Design the table of a panel inspection machine. It floats on five air springs, 910 mm above the floor, and must stay flat to 5 µm over a square metre at 20 ±1 °C. Positions are x, y from its centre, y to the rear.

- **Springs:** 300 mm square, tops 690 mm above the floor, at (0, 0) and (±1,020, ±1,085). Each takes four M8 screws on a 270 mm square, and two M16 stops 150 mm apart, 185 mm inboard (rearward at the centre).
- **Guide beams:** 200 mm wide, at x = ±1,100. Each has seven M16 bolts 390 mm apart, staggered ±15 mm, end ones outboard, and 20 mm dowels at x = ±1,070, y = ±1,035.
- **Openings:** fourteen, 185 mm across, on 448 x 540 mm, five by three, middle solid. Front and rear recesses, 1,500 x 350 mm. M6 fixing points.

Payload is 1 t. Four M24 eyes lift 3.7 t, beams included. Thirty a year.

Granite can be lapped to 5 µm and has no weld or casting stress that would later warp it. The slab is diamond milled from a sawn block, core drilled and lapped.

It is 910 - 690 = 220 mm thick. The 2,400 mm width ends flush with the beams; the 2,500 mm length reaches 15 mm past the outer springs. Beside each recess, 450 mm of stone remains to sit on a 300 mm spring.

The recesses' inside corners have 80 mm radii, because a round tool cuts them and stone cracks from sharp ones. Outer edges are bevelled 2 mm against chipping.

Granite holds no thread, so blind holes take bonded inserts, each hole 2 mm deeper than its insert to leave room for glue. The top has 108 for M6.

The lifting holes go right through, 36 mm wide, with 56 mm counterbores underneath for headed inserts. Lifting then doesn't rely on glue. So stiff a slab can hang on two of its four slings, so each eye must take half the weight, 18 kN, and more if the slings slant: 26 kN at 45°. A plain M24 eye bolt carries only 1.8 t upright and less aslant, so the eyes must be swivelling ones rated for 3 t at 45°. On a 54 mm head, 18 kN presses the stone with 14 MPa, under a tenth of what crushes granite.

The part in build123d (millimetres):

```python
"""Slab. Origin on the top face."""

from build123d import *

LEG_X = 1020
LEG_Y = 1085
STOPS_AT = [(-75, 185), (75, 185)]
SPRING_SCREWS = [(x, y) for x in (-135, 135) for y in (-135, 135)]
SLAB_W, SLAB_L, SLAB_T = 2400, 2500, 220
RECESS_W, RECESS_DEEP, RECESS_R = 1500, 350, 80
HOLE_D, HOLE_PITCH_X, HOLE_PITCH_Y = 185, 448, 540
GROUP_W, GROUP_L, GROUP_Y, GROUP_INNER_Y, GROUP_OUTER_Y = 92, 75, 722, 170, 240
SINGLE_INSERTS = [(675, -738), (705, -515), (675, -180), (675, 0), (675, 180), (225, -340), (160, -435), (310, -435),
                  (945, -865), (945, -1000), (825, -980), (852, -1165), (825, -1165), (985, -1165)]
LIFT_X, LIFT_Y, EAR_INSERT_X, EAR_INSERT_EDGE = 665, 505, 880, 35
BIG_HOLES = [(i * HOLE_PITCH_X, j * HOLE_PITCH_Y) for i in range(-2, 3) for j in (-1, 0, 1) if i or j]
BEAM_W = 200
ARRIS = 2
BEAM_BOLT_PITCH = 390
BEAM_BOLT_STAGGER = 15
DOWEL_D = 20
DOWEL_SUNK = 40
DOWEL_X = 30
DOWEL_Y = 1035
BEAM_X = (SLAB_W - BEAM_W) / 2
INSERT_SUNK, GLUE_ROOM = 0.3, 2
INSERTS = {"M4": (10, 42, 4, 12), "M6": (12, 52, 6, 16), "M8": (15, 65, 8, 20), "M16": (28, 100, 16, 38),
           "M6 short": (12, 15, 6, 9), "M24": (36, SLAB_T - 2 * INSERT_SUNK, 24, 45)}
BOND_GAP = 0.1
LIFT_HEAD_H = 10
LIFT_SEAT_D = 56
DOWN = Rot(180, 0, 0)
FRONT = Rot(90, 0, 0)
SIDES = (-1, 1)


def at(points, z=0, turn=Rot()):
    return [Pos(x, y, z) * turn for x, y in points]


def each(outer, *inner):
    """Every inner place within every outer one."""
    return [a * b for a in outer for b in inner]


def socket(kind):
    """Diameter and depth of an insert's blind hole."""
    hole, length, *_ = INSERTS[kind]
    return hole, length + GLUE_ROOM


def beam_bolts(side):
    return [(side * BEAM_BOLT_STAGGER * (1 if i % 2 else -1), i * BEAM_BOLT_PITCH) for i in range(-3, 4)]


def beam_dowels(side):
    return [(-side * DOWEL_X, j * DOWEL_Y) for j in SIDES]


STATIONS = [Pos(i * LEG_X, j * LEG_Y) * Rot(0, 0, 90 + 90 * j) for j in SIDES for i in SIDES] + [Pos()]
BEAM_BOLTS = [(s * BEAM_X + x, y) for s in SIDES for x, y in beam_bolts(s)]
DOWELS = [(s * BEAM_X + x, y) for s in SIDES for x, y in beam_dowels(s)]
GROUPS = [(i * HOLE_PITCH_X, j * y) for i in range(-2, 3) for j in SIDES
          for y in (GROUP_Y, GROUP_OUTER_Y if abs(i) == 2 else GROUP_INNER_Y)]
SLAB_INSERTS = {
    "M6": each(at(GROUPS), *GridLocations(GROUP_W, GROUP_L, 2, 2)) + at([(i * x, y) for i in SIDES for x, y in SINGLE_INSERTS]),
    "M6 short": [Pos(i * EAR_INSERT_X, -SLAB_L / 2, z) * FRONT for i in SIDES for z in (-EAR_INSERT_EDGE, EAR_INSERT_EDGE - SLAB_T)],
    "M8": each(STATIONS, *at(SPRING_SCREWS, -SLAB_T, DOWN)),
    "M16": at(BEAM_BOLTS) + each(STATIONS, *at(STOPS_AT, -SLAB_T, DOWN))}
LIFTS = at([(i * LIFT_X, j * LIFT_Y) for i in SIDES for j in SIDES], -SLAB_T, DOWN)

with BuildPart() as slab:
    with BuildSketch() as plan:
        Rectangle(SLAB_W, SLAB_L)
        with GridLocations(0, SLAB_L, 1, 2):
            Rectangle(RECESS_W, 2 * RECESS_DEEP, mode=Mode.SUBTRACT)
        fillet([v for v in plan.vertices() if abs(v.X) < BEAM_X], RECESS_R)
        with Locations(BIG_HOLES):
            Circle(HOLE_D / 2, mode=Mode.SUBTRACT)
    extrude(amount=-SLAB_T)
    corners = [e for e in slab.edges().filter_by(Axis.Z) if abs(e.center().X) > BEAM_X]
    chamfer(slab.edges().filter_by(Plane.XY) + corners, ARRIS)
    for kind, mouths in SLAB_INSERTS.items():
        hole, depth = socket(kind)
        with Locations(mouths):
            Hole(hole / 2, depth)
    with Locations(LIFTS):
        CounterBoreHole(INSERTS["M24"][0] / 2, LIFT_SEAT_D / 2, LIFT_HEAD_H + INSERT_SUNK)
    with Locations(DOWELS):
        Hole(DOWEL_D / 2 + BOND_GAP, DOWEL_SUNK)

result = slab.part
```
